- Houses battery and control board inside a prosthetic shin frame.
- Datum: front rail's outer face at its foot; u up the rail, w backward, y across.
- Frame: rail 4.5 mm thick, ending below u = 125; room 60 mm wide from w = 36 backward, narrowing on a 36 mm radius to 33 mm at w = 8. M3 screws from both sides at (u 35.8, w 35.4) and (u 124.7, w 29.9).
- A damper 35 mm wide swings behind, as near as w = 37.
- Battery 102 × 35 × 11 mm. Board 117 × 35 × 1.6 mm, screws on 110 × 27 mm.
- Switch (7 mm) and charging socket (8 mm) face forward at u = 134, y = ±8, on a panel at w = 4.
- Two 2.5 mm leads: one down, one to the inner side near the top.
- Lid and foam gasket behind.
- Rain, -10 to 45 °C.
- 30 a year.

Rail and damper leave a slot about 32 mm deep, so battery and board lie flat, one behind the other. The box is 146 × 47 mm and opens backward, where the board can be reached. The battery lies on the floor, and four posts hold the board 1 mm above it.

Ears, pod and posts in one piece would need a costly mould, and 30 a year don't pay for one. I print it in PA12 powder, then seal and paint it, as printed nylon is slightly porous.

Walls are 5.5 mm thick, which gives the gasket a broad rim. Along both front edges, which are rounded to stay 0.8 mm clear of the frame, they thin to 2 mm. Eight posts stand 1.35 mm above that rim; they take the lid's screws and set how far the foam is squeezed. Four ears reach out to 0.15 mm from the frame's sides and take threaded inserts. Above the rail's end a pod, 35 mm wide, brings switch and socket forward. Each lead leaves through a 6 mm hole in a wall thinned to 2 mm for its grommet.

CAD program (CadQuery, mm):

```python
"""Electronics case, drawn with its open side up: x is the brief's u, z is its w, and y runs toward the leg's outer side."""

import math
import cadquery as cq

CORNERS, SIDES = ((1, 1), (-1, 1), (-1, -1), (1, -1)), (1, -1)
LATTICE_HALF = 36
ROOM_HALF = 30
RAIL_AT, RAIL_LEAN = (-45.8, -200), 5.5
BOW_R = 42
BOW_RUN = 36
RAIL_T = 4.5
ROOM_CORNER = 8
RINGS = ((-28, -73), (-14, -161))
CASE_ENDS, CASE_HALF, CASE_FRONT, CASE_FLOOR, CASE_RIM, CASE_WALL = (1, 147), 23.5, 8, 13, 31, 5.5
PANEL_T = 3
PANEL_X = 134
PANEL_Y = 8
PANEL_Z = 4
POD = (17.6, 35)
JACK_D = 8
JACK_FLANGE = (14, 3)
JACK_FLATS = 13
GASKET_GAP = 1.35
LID_POST = 5
LID_SCREWS = [(x, y) for x in (4, 52, 98, 144) for y in (-23, 23)]
BOARD_X = 66.5
BOARD_Z = 25
BOARD_HOLES = (110, 27)
GAUGE_EXIT = (0, 20.7)
ENCODER_EXIT = (135.5, 24.5)
GROMMET_D = 6


def rounded(length, width, r, at, height):
    """A block with rounded upright edges, standing on the point at."""
    return cq.Workplane("XY", origin=at).rect(length, width).extrude(height).edges("|Z").fillet(r)


def pegs(points, z, d, length):
    """Upright pegs from height z; a negative length runs down."""
    return cq.Workplane("XY", origin=(0, 0, z)).pushPoints(points).circle(d / 2).extrude(length)


def frame_room(gap=0):
    """The room inside a lattice frame, as a long bar along the case."""
    wall, front = LATTICE_HALF - ROOM_HALF + gap, RAIL_T + gap
    half = LATTICE_HALF - wall
    r, middle = BOW_R - wall, LATTICE_HALF - BOW_R
    nose = middle + math.sqrt(r * r - (BOW_RUN - front) ** 2)
    a = math.asin((BOW_RUN - front) / r) / 2
    mid_y, mid_z = middle + r * math.cos(a), BOW_RUN - r * math.sin(a)
    return (
        cq.Workplane("YZ", origin=(-200, 0, 0))
        .moveTo(-nose, front)
        .lineTo(nose, front)
        .threePointArc((mid_y, mid_z), (half, BOW_RUN))
        .lineTo(half, 130)
        .lineTo(-half, 130)
        .lineTo(-half, BOW_RUN)
        .threePointArc((-mid_y, mid_z), (-nose, front))
        .close()
        .extrude(400)
        .faces("<Z")
        .edges("|X")
        .fillet(ROOM_CORNER)
    )


LEAN_C, LEAN_S = math.cos(math.radians(RAIL_LEAN)), math.sin(math.radians(RAIL_LEAN))
CASE_PLANE = cq.Plane(
    origin=(RAIL_AT[0], 0, RAIL_AT[1]), xDir=(-LEAN_S, 0, LEAN_C), normal=(LEAN_C, 0, LEAN_S)
)
BOARD_SCREWS = [(BOARD_X + x * BOARD_HOLES[0] / 2, y * BOARD_HOLES[1] / 2) for x, y in CORNERS]


def in_case(x, z, y=0):
    return CASE_PLANE.toLocalCoords(cq.Vector(x, y, z))


def case_block(wall, z, height):
    x0, x1 = CASE_ENDS
    return rounded(
        x1 - x0 - 2 * wall, 2 * (CASE_HALF - wall), max(3.5 - wall, 1), ((x0 + x1) / 2, 0, z), height
    )


EAR_FACE = ROOM_HALF - 0.15
# plane, point on the outer face, inward direction along the plane's normal
CASE_EXITS = [
    ("YZ", (CASE_ENDS[0], *GAUGE_EXIT), 1),
    ("XZ", (ENCODER_EXIT[0], -CASE_HALF, ENCODER_EXIT[1]), -1),
]
GROMMET_WALL = 2

# body with lid posts, trimmed to the frame's room
part = (
    case_block(0, CASE_FRONT, CASE_RIM - CASE_FRONT)
    .union(pegs(LID_SCREWS, CASE_FRONT, LID_POST, CASE_RIM + GASKET_GAP - CASE_FRONT))
    .intersect(frame_room(0.8))
    .union(rounded(*POD, 5, (PANEL_X, 0, PANEL_Z), CASE_FLOOR - PANEL_Z))
)

# screw ears
ear_room = frame_room(ROOM_HALF - EAR_FACE)
lid_space = cq.Workplane("XY", origin=(95, 0, CASE_RIM)).rect(210, 2 * (CASE_HALF + 0.3)).extrude(60 - CASE_RIM)
for x, z in RINGS:
    at = in_case(x, z)
    ear = (
        cq.Workplane("XZ")
        .moveTo(at.x - 4.5, 20)
        .lineTo(at.x + 4.5, 20)
        .lineTo(at.x + 4.5, at.z)
        .threePointArc((at.x, at.z + 4.5), (at.x - 4.5, at.z))
        .close()
        .extrude(40, both=True)
    )
    part = part.union(ear.intersect(ear_room).cut(lid_space))
    for side in SIDES:
        part = part.cut(
            cq.Workplane("XZ", origin=(at.x, side * 40, at.z)).circle(2).extrude(side * (40 - CASE_HALF))
        )

# cavity and jack pocket
part = part.cut(case_block(CASE_WALL, CASE_FLOOR, 40)).cut(
    rounded(
        JACK_FLATS + 0.4, 2 * PANEL_Y + JACK_FLANGE[0] + 1, 3, (PANEL_X, 0, PANEL_Z + PANEL_T), CASE_FLOOR
    )
)

# board posts
part = part.union(
    cq.Workplane("XY", origin=(0, 0, CASE_FLOOR - 0.5))
    .pushPoints([(x, y * (0.75 + 1.4) / 2) for x, y in BOARD_SCREWS])
    .rect(7, BOARD_HOLES[1] / 2 * (1.4 - 0.75))
    .extrude(BOARD_Z - CASE_FLOOR + 0.5)
)

# board screws, lid screws and panel holes
part = (
    part.cut(pegs(BOARD_SCREWS, BOARD_Z, 1.7, -9))
    .cut(pegs(LID_SCREWS, CASE_RIM + GASKET_GAP, 1.7, -8.5))
    .cut(pegs([(PANEL_X, PANEL_Y)], 0, 7.2, CASE_FLOOR))
    .cut(pegs([(PANEL_X, -PANEL_Y)], 0, JACK_D + 0.2, CASE_FLOOR))
)

# cable exits
for plane, at, inward in CASE_EXITS:
    face = cq.Workplane(plane, origin=at)
    part = part.cut(
        face.workplane(offset=-inward).circle(GROMMET_D / 2).extrude(inward * (CASE_WALL + 2))
    ).cut(
        face.workplane(offset=inward * GROMMET_WALL)
        .circle((GROMMET_D + 3) / 2)
        .extrude(inward * (CASE_WALL - GROMMET_WALL + 0.5))
    )

result = part
```
